Two identical shelves carry the electronics in a buoy's round housing, so 400 are needed a year. Each holds under 0.3 kg and is lowered through a 208 mm bore past four lugs, 16 mm wide with rounded tips 86 mm from the axis, at 45°, 120°, 225° and 315°. It must pass them one way round only.

From the axis, x at 0°: M5 posts stand at 96 × 111 mm. A circuit board has M3 holes at 80 × 60 mm centred on x = -35; two modules have them at 52 × 32 mm centred on x = 48, y = ±22. Solar leads, 5 mm thick, run down the wall at x = ±90. The battery's gas hose, 7 mm thick, rises 87 mm from the axis, past the lower shelf at 69° and the upper one at 63°, and a switch in the wall at 90° reaches in to y = 87, its leads to about y = 80. Three leads of about 3 mm with plugs already fitted must be laid in from the edge near x = 28 on the -y side, and one cable passes a grommet for a 14 mm hole at (-13, -58).

The outline does most of the work here, so the shelf is a flat 2 mm aluminium sheet, laser-cut and tumbled. Its straight ends at x = ±85 leave 2.5 mm to the solar leads, and its sloping sides clear the nearest lugs by about the same.

A tongue, 104 mm wide and 95 mm in radius, reaches out on the -y side between the lugs at 225° and 315°. Turned half round it lands on the lug at 120°; turned a quarter either way, a corner of the shelf does.

An 18 mm notch, open at the tongue's edge, lets the three leads slip in sideways with their plugs on, and leaves room for a rubber lining. Holes of 4.2 mm take pressed-in M3 standoffs for the board and both modules. One pattern serves both shelves, at the price of some unused openings in each.

CAD program (CadQuery, mm):

```python
"""Shelf. With its tongue it passes the lugs one way round only."""

import math

import cadquery as cq

CLEAR_M5 = 5.5
SHEET_T = 2
SHEET_CORNER = 4
SHELF_END, SHELF_SIDE, SHELF_GROMMET_AT = (85, 46), (20, 77), (-13, -58)
TONGUE_R, TONGUE_W = 95, 104  # the shelf's front reaches out between two lugs, and clocks it
NOTCH_AT = (28, -78)
NOTCH_W = 18
POSTS = (96, 111)
STANDOFF_HOLE = 4.2
BOARD_HOLES = (80, 60)
BOARD_X = -35
MODULE_HOLES = (52, 32)
MODULE_X = 48
MODULE_Y = 22
GROMMET_HOLE = 14


def corners(pitch, centre=(0, 0)):
    """The four points of a rectangular pattern."""
    return [(centre[0] + i * pitch[0] / 2, centre[1] + j * pitch[1] / 2) for i in (-1, 1) for j in (-1, 1)]


BOARD_STUDS = corners(BOARD_HOLES, (BOARD_X, 0))
RECEIVER_STUDS, MODEM_STUDS = (corners(MODULE_HOLES, (MODULE_X, y)) for y in (MODULE_Y, -MODULE_Y))


def shelf_plate():
    """The plate whose outline passes between the housing's lugs."""
    quarter = [SHELF_END, SHELF_SIDE]
    half = [*quarter, *[(-x, y) for x, y in reversed(quarter)]]
    return (
        cq.Workplane("XY")
        .polyline([*half, *[(-x, -y) for x, y in half]])
        .close()
        .extrude(SHEET_T)
        .edges("|Z")
        .fillet(SHEET_CORNER)
    )


def tongue():
    """The round front of the shelf."""
    x = TONGUE_W / 2
    y = -math.sqrt(TONGUE_R**2 - x**2)
    return (
        cq.Workplane("XY")
        .moveTo(-x, 0)
        .lineTo(x, 0)
        .lineTo(x, y)
        .threePointArc((0, -TONGUE_R), (-x, y))
        .close()
        .extrude(SHEET_T)
        .edges("|Z")
        .edges("<Y")
        .fillet(SHEET_CORNER)
    )


def notch():
    """The way of the battery's and the probe's leads, from the shelf's front edge."""
    return (
        cq.Workplane("XY")
        .center(NOTCH_AT[0], NOTCH_AT[1] - NOTCH_W / 2)
        .slot2D(2 * NOTCH_W, NOTCH_W, 90)
        .extrude(SHEET_T)
    )


result = (
    shelf_plate()
    .union(tongue())
    .cut(notch())
    .faces(">Z")
    .workplane(origin=(0, 0, 0))
    .pushPoints(corners(POSTS))
    .hole(CLEAR_M5)
    .pushPoints([SHELF_GROMMET_AT])
    .hole(GROMMET_HOLE)
    .pushPoints([*BOARD_STUDS, *RECEIVER_STUDS, *MODEM_STUDS])
    .hole(STANDOFF_HOLE)
)
```
